- Job: keeps a free-standing portal from tipping when someone sits on a seat that hangs in front of it. Two a year.
- Datum: the post's front face at floor level.
- The post, 30 mm wide and 60 mm fore and aft, stands on the foot, its base 60 mm above the floor.
- Corner brackets before and behind the post each have a 6.6 mm hole, 40 mm from the post's face.
- A 45 degree brace lands on top between 335 and 420 mm ahead. Its 6.6 mm hole is 396 mm ahead.
- The sitter, 1,500 N over two feet, can be 620 mm ahead. On an uneven floor that puts about 600 N under the front end.
- A moving machine parks beside the foot, so its inner side must be flush with the post's.
- The left foot takes a stick-on pad, 16 mm across, on its inner side, 800 mm ahead and 30 mm up.
- Wet indoor floor.

The sitter's load falls 620 mm ahead of the post, so the foot has to reach well past that. It runs 825 mm ahead and 235 mm behind the datum, 1,060 mm in all.

I use slotted 30 x 60 mm profile in 6063-T6, sawn square and anodised against the wet floor. Standing on edge, it matches the post's 30 mm width and gives the 60 mm height. It is also the stiff way: with 600 N at the toe and the brace 405 mm back, the moment is 243 N m. On a section modulus of about 8,400 mm³ that is 29 MPa.

The top slot takes nuts for both brackets and the brace, so the foot needs no drilled holes and the post can be shifted while the frame is squared. The inner side has two slots, and the 22 mm land between them holds the pad. The round cores at the ends accept push-in caps.

The model, in CadQuery:

```python
"""Foot, drawn on end: z runs forward from its rear end, 235 mm behind the post's front face, and y points up from its mid-height, 30 mm above the floor."""

import cadquery as cq

SIDES = (-1, 1)
SERIES_30 = (30, 8.2, 2.1, 16.5, 5.2, 9, 6.8)
FOOT_L = 1060


def slotted(series, cells):
    """The section of a slotted profile, one cell wide and one or two deep."""
    cell, opening, lip, room, upright, deep, core = series
    half = [(opening / 2, 1), (opening / 2, -lip), (room / 2, -lip), (room / 2, -upright), (room / 2 - deep + upright, -deep)]
    slot = half[::-1] + [(-x, y) for x, y in half]
    middles = [(k - (cells - 1) / 2) * cell for k in range(cells)]
    slots = [cq.Location((side * cell / 2, y, 0), (0, 0, 1), -90 * side) for y in middles for side in SIDES]
    slots += [cq.Location((0, side * cells * cell / 2, 0), (0, 0, 1), 90 - 90 * side) for side in SIDES]
    section = (
        cq.Sketch()
        .rect(cell, cells * cell)
        .vertices()
        .fillet(cell / 20)
        .reset()
        .push(slots)
        .polygon(slot + slot[:1], mode="s")
        .reset()
        .push([(0, y) for y in middles])
        .circle(core / 2, mode="s")
        .reset()
    )
    if cells > 1:
        quarter = [(13, 4.8), (8.8, 4.8), (4, 9.4)]  # the void between the two cores
        void = quarter + [(-x, y) for x, y in quarter[::-1]]
        void += [(-x, -y) for x, y in void]
        section = section.polygon(void + void[:1], mode="s").reset()
    return section


foot = cq.Workplane("XY").placeSketch(slotted(SERIES_30, 2)).extrude(FOOT_L)

result = foot
```
